The operator's key goes into this part and turns the chuck's scroll through it. Positions are distances from the chuck's axis along the pinion's own axis, in mm.

It is pushed in from outside through a 36 bore in the rim, radius 96 to 125, and its inner end runs in a 12 hole in the hub, radius 40 to 52. In between it meshes with a 63-tooth bevel ring: module 3, 20°, stub teeth of 1.8 addendum between radius 72 and 94, axes at right angles and meeting. Between radius 52 and 64 it passes a notch 20 wide, and from 52 to 63 the ring's flat back lies 9 from the pinion's axis.

A fixed cross pin, 5.9 across, stands at radius 108 with its axis 18 from the pinion's. It must stop the pinion from moving out while letting it turn. Nothing may stand proud of the 125 rim.

The key is 12 square and puts in up to 150 Nm. Grease is renewed only twice a year. 6,000 a year.

At 150 Nm the teeth carry 150 / 0.0132 = 11.4 kN at mid-length, which calls for a hard case on a tough core: 20MnCr5 at about 60 HRC.

Ten teeth give 6.3 to 1. They are 35.7 mm across at the outer end, so they pass through the 36 mm bore on the way in. A chamfer on the 35.96 mm head leads it into its seat. Head and 11.96 mm pilot carry the teeth from both sides, and the 16 mm neck clears the notch by 2 mm a side and the ring's back by 1 mm.

A round groove of R3.1 in the head takes the cross pin with 0.15 mm of clearance, so the pinion turns but can't come out. About 6.5 mm of steel is left between groove and socket corners.

The socket is 12.1 mm square and 16 mm deep, with a deeper drilling below it as chip room for the broach. The head ends at 122.5 mm, below the rim. It is turned from bar, broached, its teeth milled, then hardened, and the journals ground.

The part in build123d (millimetres):

```python
"""Pinion."""

from math import acos, atan2, cos, hypot, pi, radians, sin, tan
from build123d import *

PLAY = 0.04  # of ground, bored and reamed fits
EDGE = 0.5  # small chamfers
MODULE, PRESSURE, BACKLASH = 3, radians(20), 0.3  # two thirds of the backlash come off the scroll's stronger teeth
PINION_TEETH, SCROLL_TEETH = 10, 63
PINION_ADDENDUM, SCROLL_ADDENDUM, SHIFT = 2.9, 1.8, 0.25
TOE, HEEL = 72, 94  # the teeth's ends, from the chuck's axis
CONE_DISTANCE = MODULE / 2 * hypot(PINION_TEETH, SCROLL_TEETH)
PINION_TIP_SLOPE = tan(atan2(PINION_TEETH, SCROLL_TEETH) + atan2(PINION_ADDENDUM, CONE_DISTANCE))
PINION_D = 36
PINION_END = 122.5
PINION_CHAMFER = 1
HEAD_START, RELIEF_D, RELIEF_R, NECK_D, SHOULDER_R = 99, 21, 2, 16, 0.8
PILOT_D = 12
PILOT_END = 42
PILOT_SHOULDER = 53.5
SOCKET_AF, SOCKET_MOUTH = 12.1, 17.5  # takes a 12 mm square chuck key
SOCKET_DEPTH, SOCKET_DRILL, SOCKET_DRILL_DEPTH = 16, 12.5, 18.5
GROOVE_AT, GROOVE_R = 108, 3.1  # for the cross pin


def turned(outline):
    """The solid of an (r, z) outline about z; a third number is the corner's radius."""
    with BuildPart() as part:
        with BuildSketch(Plane.XZ) as sketch:
            Polygon(*[corner[:2] for corner in outline], align=None)
            for r, z, radius in (corner for corner in outline if len(corner) > 2):
                fillet(sketch.vertices().sort_by_distance((r, z))[0], radius)
        revolve(axis=Axis.Z)
    return part.part


def gap_section(teeth, mate, width, addendum, dedendum):
    """Half a bevel tooth gap on the back cone, from the pitch point: its involute flank, root end first."""
    pitch_r = CONE_DISTANCE * teeth / mate
    base_r = pitch_r * cos(PRESSURE)

    def flank(r):
        roll = acos(min(1, base_r / r))
        half = width / 2 / pitch_r + tan(roll) - roll - tan(PRESSURE) + PRESSURE
        return Vector(r * cos(half) - pitch_r, r * sin(half))

    low, high = pitch_r - dedendum, pitch_r + addendum + MODULE / 3
    return [flank(low + (high - low) * k / 6) for k in range(7)]


WIDTH_SHIFT = 2 * SHIFT * MODULE * tan(PRESSURE)
PINION_GAP = gap_section(PINION_TEETH, SCROLL_TEETH, pi * MODULE / 2 + BACKLASH / 3 - WIDTH_SHIFT, PINION_ADDENDUM, SCROLL_ADDENDUM)


def tooth_gap(flank, teeth, mate):
    """One gap with a round root, tapering to the pitch cone's apex at the origin."""
    cone = atan2(teeth, mate)
    along, outward = Vector(sin(cone), 0, cos(cone)), Vector(cos(cone), 0, -sin(cone))
    with BuildPart() as gap:
        for distance in (TOE - MODULE / 2, CONE_DISTANCE + MODULE / 2):
            side = [p * (distance / CONE_DISTANCE) for p in flank]
            other = [Vector(p.X, -p.Y) for p in side]
            with BuildSketch(Plane(along * distance, outward, along)):
                with BuildLine():
                    first = Spline(*side)
                    TangentArc(side[0], other[0], tangent=-(first % 0))
                    Spline(*other)
                    Line(side[-1], other[-1])
                make_face()
        loft(ruled=True)
    return gap.part


HEAD_R, PILOT_R = (PINION_D - PLAY) / 2, (PILOT_D - PLAY) / 2

with BuildPart() as pinion:
    add(turned([
        (0, PILOT_END), (PILOT_R - EDGE, PILOT_END), (PILOT_R, PILOT_END + EDGE), (PILOT_R, PILOT_SHOULDER, SHOULDER_R),
        (NECK_D / 2, PILOT_SHOULDER), (NECK_D / 2, TOE, SHOULDER_R), (TOE * PINION_TIP_SLOPE, TOE), (HEEL * PINION_TIP_SLOPE, HEEL),
        (RELIEF_D / 2, HEEL, RELIEF_R), (RELIEF_D / 2, HEAD_START, RELIEF_R), (HEAD_R - PINION_CHAMFER, HEAD_START),
        (HEAD_R, HEAD_START + PINION_CHAMFER), (HEAD_R, PINION_END - PINION_CHAMFER), (HEAD_R - PINION_CHAMFER, PINION_END),
        (SOCKET_MOUTH / 2, PINION_END), (SOCKET_DRILL / 2, PINION_END - (SOCKET_MOUTH - SOCKET_DRILL) / 2),
        (SOCKET_DRILL / 2, PINION_END - SOCKET_DRILL_DEPTH), (0, PINION_END - SOCKET_DRILL_DEPTH - SOCKET_DRILL / 2 / tan(radians(70)))]))
    with PolarLocations(0, PINION_TEETH):
        add(tooth_gap(PINION_GAP, PINION_TEETH, SCROLL_TEETH), mode=Mode.SUBTRACT)
    with Locations((0, 0, GROOVE_AT)):
        Torus(PINION_D / 2, GROOVE_R, mode=Mode.SUBTRACT)
    with BuildSketch(Plane.XY.offset(PINION_END)):
        RectangleRounded(SOCKET_AF, SOCKET_AF, EDGE)
    extrude(amount=-SOCKET_DEPTH, mode=Mode.SUBTRACT)

result = pinion.part
```
